A solder trough, bent from 1.5 mm titanium sheet, is open at both ends and needs closing. Heights count from its underside. It is 57.5 mm wide outside up to 40 mm, then its walls slope outward, 30 degrees from level, to crests 88 mm apart and 50 mm high, and fall to lips beyond. Molten lead-free solder stands at 45.5 mm, at up to 500 °C. The trough is 270 mm long and lies on a heater block 268 mm long, which should keep it from sliding endways. Outside each end a cover plate 108 mm wide and 2 mm thick lies from 44 to 46 mm, above a casing 105 mm wide whose top is at 43 mm. 60 are needed yearly.

Lead-free tin at 500 °C dissolves stainless steel, and the trough is titanium, so this end is titanium grade 2 as well and can be welded to it. It is a flat 1.5 mm plate, laser-cut, with no bends.

The outline follows the trough. It is 57.5 mm wide below, flush with the walls, and widens under the slopes so that the whole wetted section is covered. The top edge is at 53.5 mm, 8 mm above the solder and over the crests.

The lower edge hangs 2 mm below the trough's floor. With a plate at each end, the trough hooks over the heater block with 1 mm of play at either end, and needs no screws in the heat.

At 44 mm the plate steps out to 108 mm, the width of the cover it joins. That step passes 1 mm above the casing.

The part in FreeCAD (millimetres):

```python
"""Crucible side."""

import FreeCAD as App
import Part
from FreeCAD import Vector

SHEET = 1.5
CRUCIBLE_SIDE = ((28.75, -2), (28.75, 38), (39, 44), (54, 44), (54, 46), (46, 53.5))  # its right half


def mirrored(half):
    """A symmetric row of corners, from its right half."""
    return [(-x, y) for x, y in half[::-1]] + list(half)


def plate(corners, thickness):
    points = [Vector(x, -thickness / 2, z) for x, z in corners]
    outline = Part.makePolygon(points + points[:1])
    return Part.Face(outline).extrude(Vector(0, thickness, 0))


side = plate(mirrored(CRUCIBLE_SIDE), SHEET)  # closes an end, and hooks over the heater block's

result = side
Part.show(result)
```
